- Each fuse cutout has two wire terminals, and each needs one of these to press the wire onto it: 40,000 a year.
- The terminal is a flat copper strap, 32 mm wide and 5 mm thick. An M10 bolt stands out of its middle; a washer and nut on the bolt press this part towards the strap.
- The wire lies straight across the strap's width, beside the bolt. It may be anything from 4 to 10 mm thick.
- Usually there is only one wire, on one side of the bolt. It must still be gripped firmly, without a packing piece on the other side.
- The part must not turn with the nut.
- The wire may pull with 200 N and carries 100 A.
- It stays outdoors in rain and sun, and is fitted by hand on a pole, with gloves.

A single wire on one side of the bolt makes any clamp tip, so this one is designed to rock. With a 10 mm wire it leans about 12 degrees, resting on the wire and on its opposite edge. At that angle an M10 bolt needs a hole of about 12.4 mm through the 10 mm body; it gets 13 mm.

Two grooves cover the range: 3 mm radius for wires of 4 to 6 mm, 5 mm radius for 6 to 10 mm. They are shallower than the thinnest wire they take, so at least 1.5 mm of it stands proud and is squeezed. The largest wire in each groove clears the bolt by 0.5 mm.

Two ears, 5 mm high and 34 mm apart, straddle the 32 mm strap and stop the clamp from turning. Even with a 10 mm wire they still overlap the strap by about 1.7 mm.

Sand-cast bronze suits the chunky shape and cheap patterns. The grooves are open and the sides drafted, so no core is needed. Only the hole is drilled; then the part is tinned.

CAD program (build123d, mm):

```python
"""Clamp."""

from build123d import *

DRAFT = 1
THROUGH = 100
STRAP_W = 32
BRACKET_T = 5
CLAMP_W, CLAMP_T, CLAMP_HOLE = 34, 10, 13  # the wide hole lets the clamp rock onto one conductor
GROOVES = [(-8.5, 3, 2.5), (10.5, 5, 4.5)]  # place, radius and depth, for conductors of 4 to 6 and 6 to 10 mm


def cross_hole(d, at=(0, 0)):
    with Locations(Plane.XZ * Pos(*at)):
        Cylinder(d / 2, THROUGH, mode=Mode.SUBTRACT)


def clamp_casting():
    with BuildPart() as casting:
        with BuildSketch(), Locations((1.5, 0)):
            RectangleRounded(CLAMP_W, STRAP_W + 2, 3)
        extrude(amount=CLAMP_T, taper=2 * DRAFT)
        with BuildSketch():  # two ears straddle the terminal, so that the clamp can't turn
            RectangleRounded(8, STRAP_W + 12, 2)
        extrude(amount=CLAMP_T + BRACKET_T, taper=2 * DRAFT)
        with BuildSketch(Plane.XY.offset(CLAMP_T)):
            Rectangle(CLAMP_W, STRAP_W + 2)
        extrude(amount=BRACKET_T, taper=-5 * DRAFT, mode=Mode.SUBTRACT)
        for x, radius, depth in GROOVES:
            cross_hole(2 * radius, (x, CLAMP_T + radius - depth))
    return casting.part


with BuildPart() as clamp:
    add(clamp_casting())
    Hole(CLAMP_HOLE / 2)

result = clamp.part
```
